In a load port's door, a sliding yoke turns two latch keys by 90°, each through a crank. Distances are behind the door's front face.
- Key: 6 mm shaft with two flats 4.5 mm apart, from 17.5 to 28 mm, upright at rest; then an M4 thread, full from 29.3 mm.
- Bearing: its inner ring, 10.2 mm outside, ends at 18 mm and is clamped by the crank. The door's body reaches back to 20 mm, with a 16 mm bore round the key.
- Roller: 13 mm outside, inner ring 6 x 8.2 mm, from 30.5 to 35.5 mm, on a ground pin 6 x 12 mm.
- The roller's axis goes from 20 mm left of the key's to 20 mm right, 20 mm below it at both ends.
- Yoke: front face at 30 mm. It pushes sideways with 206 N, all on one crank if its key jams.
- Dry, clean surroundings. 800 a year.

20 mm down and 20 mm across put the roller 28.3 mm from the key. At rest the arm hangs 45° off upright while the key's flats are upright, so the hole's flats are broached at 45° to the arm.

The arm is 13 x 7 mm and runs from 22 to 29 mm, 2 mm clear of the body and 1 mm of the yoke. A 10 mm boss reaches forward to the bearing and touches only its inner ring. An 8 mm pad, 1.5 mm high, does the same for the roller. The pin is pressed into a 5.98 mm hole.

The boss also lengthens the grip on the key to 10 mm. A jammed key takes 206 × 0.0283 = 5.8 N m. If pressure rises evenly toward the flats' edges, 2 mm from the middle, it peaks at 5830 / (⅔ × 10 × 2²) = 220 MPa. On the arm's 6 mm alone it would be 365.

303 stainless would be near yield at 220 MPa, so I use 17-4PH, bought aged. The crank is milled from bar.

The model, in build123d:

```python
"""Key crank. The origin is on the key's axis, 18 mm behind the door's front face; z points backward, and x from the key to the roller."""

from math import hypot
from build123d import *

KEY_SHAFT_D = 6
KEY_FLATS = 4.5
CRANK_BOSS_D = 10
CRANK_BOSS = 4
CRANK_T = 7
CRANK_W = 13
CRANK_PAD = (8, 1.5)
YOKE_DROP = 20
LATCH_PIN_D = 6
CRANK_H = CRANK_BOSS + CRANK_T
YOKE_STROKE, CRANK_ANGLE = 2 * YOKE_DROP, 135
CRANK_R = hypot(YOKE_DROP, YOKE_STROKE / 2)
PRESS = 0.02
CUT = Mode.SUBTRACT
STANDING = (Align.CENTER, Align.CENTER, Align.MIN)


def span(size):
    """From and to: a single size lies about zero."""
    return sorted(size) if isinstance(size, tuple) else (-size / 2, size / 2)


def disc(d, z, mode=Mode.ADD, at=(Pos(),)):
    """A cylinder along the z of each place."""
    start, end = span(z)
    with Locations(*[place * Pos(0, 0, start) for place in at]):
        Cylinder(d / 2, end - start, align=STANDING, mode=mode)


def crank_hole():
    """The section that fits the key's flats."""
    with BuildSketch() as section:
        Circle(KEY_SHAFT_D / 2)
        Rectangle(KEY_FLATS, 2 * KEY_SHAFT_D, -CRANK_ANGLE, mode=Mode.INTERSECT)
    return section.sketch


with BuildPart() as crank:
    with BuildSketch(Plane.XY.offset(CRANK_BOSS)):
        SlotCenterPoint((CRANK_R / 2, 0), (CRANK_R, 0), CRANK_W)
    extrude(amount=CRANK_T)
    disc(CRANK_BOSS_D, (0, CRANK_BOSS))
    disc(CRANK_PAD[0], (0, CRANK_PAD[1]), at=[Pos(CRANK_R, 0, CRANK_H)])
    disc(LATCH_PIN_D - PRESS, (0, 2 * CRANK_H), CUT, [Pos(CRANK_R, 0)])
    extrude(crank_hole(), CRANK_H, mode=CUT)

result = crank.part
```
